- Outer half of a clamp round the leg of a drone; the inner half is fixed to the payload tray.
- The leg is a 20 mm tube with a wall of 0.6 mm, leaning 20 degrees from upright. It is in place before the clamp closes.
- From the leg's axis at mid-height, x outward: the inner half's flat ears end at x = -0.1 and reach y = ±20.5. They are 7 mm high and have M3 threads 7.4 mm deep at y = ±16.5.
- It holds the leg against an outward pull of 72 N at rest and about 0.7 kN in a hard landing.
- The squeeze must not depend on how hard the screws are turned.
- Used outdoors. 1,200 a year.

This half closes the ring and takes the leg's outward pull. It is milled from 6061-T6 bar, 7 mm high like its mate.

The ring has an outer radius of 13.5 mm. Because the seat slants by 20 degrees, its wall is not even: about 2.9 mm at mid-height and 1.6 mm at the thinner edge. Radii of 1.8 mm join it to the ears.

The ears are 5.4 mm thick and end 0.1 mm from the leg's axis. With the same on the other half, 0.2 mm is left to draw up. Once the ears meet, more torque adds no squeeze on the thin tube.

Two clearance holes of 3.2 mm take M3 x 12 screws, which then engage about 6.4 mm of thread. Deep chamfers along the seat let the cap go on level, although the tube leans.

CAD program (build123d, mm):

```python
"""Collar cap."""

from build123d import *

M3_CLEAR = 3.2
LEG_SPLAY = 20
STRUT_D = 20
COLLAR_T, COLLAR_W, COLLAR_SCREW_Y = 7, 41, 16.5
COLLAR_GAP, COLLAR_LEAD, COLLAR_MOUTH = 0.2, 1, 3  # the screws draw the ears together, which sets the squeeze on the strut
COLLAR_RING_R, COLLAR_EAR, COLLAR_ROOT_R = 13.5, 5.5, 1.8


def outline(*corners):
    """A face through corners (x, y), or (x, y, radius) where one is rounded."""
    with BuildSketch() as sketch:
        Polygon(*[c[:2] for c in corners], align=None)
        for x, y, radius in [c for c in corners if len(c) > 2]:
            fillet(sketch.vertices().sort_by_distance((x, y, 0))[0], radius)
    face = sketch.sketch.face()
    return face if face.normal_at().Z > 0 else -face


def collar_mouth():
    """A chamfer along both edges of each half's seat, so that the half goes straight onto the slanted strut."""
    edge = STRUT_D / 2 + COLLAR_LEAD
    half = [(COLLAR_MOUTH, edge - COLLAR_MOUTH), (0, edge), (-COLLAR_MOUTH, edge - COLLAR_MOUTH)]
    return outline(*half, *[(-x, -y) for x, y in half])


def collar_cap_plan():
    with BuildSketch() as plan:
        Circle(COLLAR_RING_R)
        Rectangle(2 * COLLAR_EAR, COLLAR_W)
        split(bisect_by=Plane.YZ.offset(COLLAR_GAP / 2))
        fillet([v for v in plan.vertices() if abs(v.X - COLLAR_EAR) < 0.01 and abs(v.Y) < COLLAR_RING_R], COLLAR_ROOT_R)
        add(collar_mouth(), mode=Mode.SUBTRACT)
    return plan.sketch


plan = collar_cap_plan()
screw_hole = M3_CLEAR

with BuildPart() as half:
    extrude(plan, amount=COLLAR_T / 2, both=True)
    with Locations(Rot(0, -LEG_SPLAY, 0)):
        Hole(STRUT_D / 2)
    with Locations(Plane.YZ), GridLocations(2 * COLLAR_SCREW_Y, 0, 2, 1):
        Hole(screw_hole / 2)

result = half.part
```
